Lower half of a pool robot's sealed motor block. Datum: joint plane; x from the robot's middle, y along travel, depths downward, in mm.

- Two gear motors, 36 diameter, 78 long, along x at y 19.5, depth 68; faces at ±86. Bracket feet at depth 91, screws at x ±96, y 7 and 32.
- Each output shaft: two 22 x 7 bearings from x 118, 2 apart; bore circlip 22 x 1; two 22 x 7 seals. Gear load 93 N at x 155.6; the gear starts at 151.6.
- Side supports: 28.3 bores from x 146 locate the block.
- Upper half: 4 mm holes at x 0, ±46, ±92 with y -49 and 54, and at (±115, -6); spigot 207.5 x 80.5 x 3; 3 mm sealing cord. Its pump motor, 63 across at (16, 0), hangs down to depth 20.
- Chassis posts at (±69, -61) and (±126, 54), tops at depth 3.8, tilted 7°.
- Keep clear of a roller tunnel: radius 54 about y -64, depth 78.
- Leak test with 0.5 bar inside; pool water outside; 20,000 yearly.

The tunnel decides the shape. Toward the roller the box is only 27 mm deep; beyond it, a sump 102 mm deep takes the motors. PBT-GF30 is stiff and takes up little water, and moulding gives box, flange, ears and noses in one piece with 3 mm walls.

Two noses, 28 mm across, reach to x 150 and enter the side supports. The outer bearing sees 93 x 34/9 = 350 N. A drafted core cannot hold a bearing square, so each seat is milled parallel to 21.98 mm, with a 23 x 1.1 mm groove for the circlip. That leaves 3 mm of wall, and 2.5 mm at the groove.

The cord lies in a groove 4 mm wide and 2.3 mm deep, which squeezes it by 23%. At 0.5 bar about 980 N part the halves. The squeezed cord, if of 70 Shore rubber, adds about 2.5 N/mm x 590 mm = 1,475 N. Together that is about 205 N on each of twelve screws in bosses 14 mm deep. The four ears are tilted by 7° to lie flat on the posts.

CAD program (CadQuery, mm):

```python
"""Motor housing. z points up from the robot's deck, 122 above the joint plane (SPLIT), so that a depth d lies at z = -122 - d."""

import math
import cadquery as cq

DRAFT = 1  # degrees
SIDES = (1, -1)
PILOT = {2.9: 2.3, 3.5: 2.8, 4.2: 3.3}  # cored holes for thread-forming screws
DECK_SLOPE = 7  # the robot's sloping deck, on which this program's origin lies
BLOCK, BLOCK_WALL = (-107, 107, -41, 46, 12, 12), 3
SPLIT, STEP, SUMP, SUMP_Y = -122, -149, -224, -7
FLANGE_W = 12.5
FLANGE_T = 4.5
SCREW_LINE = 8
BLOCK_SCREWS = [(x, y) for x in range(-92, 93, 46) for y in (BLOCK[2] - SCREW_LINE, BLOCK[3] + SCREW_LINE)] + [(s * (BLOCK[1] + SCREW_LINE), -6) for s in SIDES]
CORD_LINE = 1.5
GROOVE_W = 4
GROOVE_DEPTH = 2.3
EARS = [(s * x, y) for x, y in ((69, -61), (126, 54)) for s in SIDES]
SEAL_D = 22
MOTOR_FACE, MOTOR_Y, MOTOR_Z = 86, 19.5, -190  # the two gear motors lie back to back; x is that of the right one
BRACKET_DROP = 23
BRACKET_SCREW = (10, 12.5)
BEARING_X, BEARING_W, COLLAR_W, SEAT_D = 118, 7, 2, SEAL_D - 0.02
BEARINGS = (BEARING_X, BEARING_X + BEARING_W + COLLAR_W)
CIRCLIP_X, CIRCLIP_GROOVE = BEARINGS[1] + BEARING_W + 0.1, (23, 1.1)  # DIN 472 22 x 1
NOSE_D, NOSE_END, NOSE_BORE = 28, 150, 19.4


def lean(height, degrees=DRAFT):
    return abs(height) * math.tan(math.radians(degrees))


def turned(*points):
    """A body of revolution about Z through points (r, z)."""
    return cq.Workplane("XZ").polyline(points).close().revolve(360, (0, 0, 0), (0, 1, 0))


def peg(d, root, tip, draft=DRAFT):
    """A drafted pin or core along Z, d across at its tip."""
    return turned((0, root), (d / 2 + lean(tip - root, draft), root), (d / 2, tip), (0, tip))


def pilot(d, mouth, floor):
    """The cored hole for a thread-forming screw, with its lead-in and draft."""
    r, way, taper = PILOT[d] / 2, math.copysign(1, floor - mouth), lean(floor - mouth, 0.55)
    top = r + min(taper / 2, 0.1)
    return turned((0, mouth - 0.2 * way), (r + 0.6, mouth - 0.2 * way), (top, mouth + 0.4 * way), (top - taper, floor), (0, floor))


def at(points, body):
    """Copies of a body at points (x, y)."""
    return cq.Workplane("XY").pushPoints(points).eachpoint(lambda loc: body.val().moved(loc))


def inset(shape, by):
    x0, x1, y0, y1, r0, r1 = shape
    return x0 + by, x1 - by, y0 + by, y1 - by, max(r0 - by, 1), max(r1 - by, 1)


def outline(shape, z=0):
    """A rounded outline at height z."""
    x0, x1, y0, y1, r0, r1 = shape
    return (
        cq.Workplane("XY", origin=(0, 0, z))
        .moveTo(x0 + r0, y0)
        .lineTo(x1 - r0, y0)
        .tangentArcPoint((x1, y0 + r0), relative=False)
        .lineTo(x1, y1 - r1)
        .tangentArcPoint((x1 - r1, y1), relative=False)
        .lineTo(x0 + r1, y1)
        .tangentArcPoint((x0, y1 - r1), relative=False)
        .lineTo(x0, y0 + r0)
        .tangentArcPoint((x0 + r0, y0), relative=False)
        .close()
    )


def drafted(shape, z0, z1, draft=DRAFT):
    """A body with that outline at z0, which narrows toward z1."""
    wires = [outline(shape, z0).val(), outline(inset(shape, lean(z1 - z0, draft)), z1).val()]
    return cq.Workplane(obj=cq.Solid.makeLoft(wires, True))


def slab(shape, z0, z1):
    return outline(shape, z0).extrude(z1 - z0)


def housing_form(by=0):
    """The lower housing as one solid, with every face but the top moved in by so much."""
    below_step = (
        cq.Workplane("YZ", origin=(-120, 0, 0))
        .polyline([(-80, STEP + by), (SUMP_Y + by, STEP + by), (SUMP_Y + by + lean(SUMP - 1 - STEP), SUMP - 1), (-80, SUMP - 1)])
        .close()
        .extrude(240)
    )
    return drafted(inset(BLOCK, by - lean(by)), SPLIT + by, SUMP + by).cut(below_step)


def on_shafts(*points):
    """Bodies of revolution about the output shafts of both sides, through points (x, r)."""
    return (
        cq.Workplane("XY", origin=(0, MOTOR_Y, MOTOR_Z))
        .polyline(points)
        .close()
        .revolve(360, (0, 0, 0), (1, 0, 0))
        .mirror("YZ", union=True)
    )


def shaft_bore(d, x0, x1):
    return on_shafts((x0, 0), (x0, d / 2), (x1, d / 2), (x1, 0))


def bracket_screws():
    return [(side * (MOTOR_FACE + BRACKET_SCREW[0]), MOTOR_Y + s * BRACKET_SCREW[1]) for side in SIDES for s in SIDES]


def nose_core():
    return on_shafts((BLOCK[1] - 5, 0), (BLOCK[1] - 5, NOSE_BORE / 2 - 0.2), (BEARING_X, NOSE_BORE / 2), (BEARING_X, SEAL_D / 2 - 0.55), (NOSE_END - 1.6, SEAL_D / 2 - 0.25), (NOSE_END, SEAL_D / 2 + 0.4), (NOSE_END, 0))


def moulded_housing():
    foot = MOTOR_Z - BRACKET_DROP
    root = BLOCK[1] - 3
    noses = on_shafts((root, 0), (root, NOSE_D / 2 + lean(NOSE_END - root, 0.55)), (NOSE_END, NOSE_D / 2), (NOSE_END, 0))
    groove = slab(inset(BLOCK, -CORD_LINE - GROOVE_W / 2), SPLIT, SPLIT - GROOVE_DEPTH).cut(
        slab(inset(BLOCK, GROOVE_W / 2 - CORD_LINE), SPLIT, SPLIT - GROOVE_DEPTH)
    )
    housing = (
        housing_form()
        .union(drafted(inset(BLOCK, -FLANGE_W), SPLIT, SPLIT - FLANGE_T))
        .union(noses)
        .cut(housing_form(BLOCK_WALL))
        .cut(groove)
        .union(at(BLOCK_SCREWS, peg(7, SPLIT - 1, SPLIT - 14)))
        .cut(at(BLOCK_SCREWS, pilot(3.5, SPLIT, SPLIT - 15)))
    )
    for x, y in EARS:  # level in the robot, on the chassis's posts
        reach = (-7.5, 7.5, -7.5, 10, 7, 1) if y < 0 else (-7.5, 16, -16, 7.5, 7, 7) if x < 0 else (-16, 7.5, -16, 7.5, 7, 7)
        ear = (
            slab(reach, -1.6, 1.6)
            .rotate((0, 0, 0), (1, 0, 0), -DECK_SLOPE)
            .translate((x, y, SPLIT - FLANGE_T / 2))
            .cut(slab(inset(BLOCK, 1 - FLANGE_W), SPLIT - 10, SPLIT + 10))
            .cut(slab(inset(BLOCK, -0.3 - FLANGE_W), SPLIT, SPLIT + 10))
        )
        hole = cq.Workplane("XY", origin=(x, y, SPLIT - 10)).circle(5.2 / 2).extrude(15)
        housing = housing.union(ear).cut(hole)
    return (
        housing
        .union(at(bracket_screws(), peg(7.5, SUMP + 1, foot)))
        .cut(at(bracket_screws(), pilot(3.5, foot, foot - 8.2)))
        .cut(nose_core())
    )


# each nose is bored N7 for two 608 bearings, their circlip and two 8 x 22 seals
result = (
    moulded_housing()
    .cut(shaft_bore(SEAT_D, BEARING_X, NOSE_END))
    .cut(shaft_bore(CIRCLIP_GROOVE[0], CIRCLIP_X, CIRCLIP_X + CIRCLIP_GROOVE[1]))
)
```
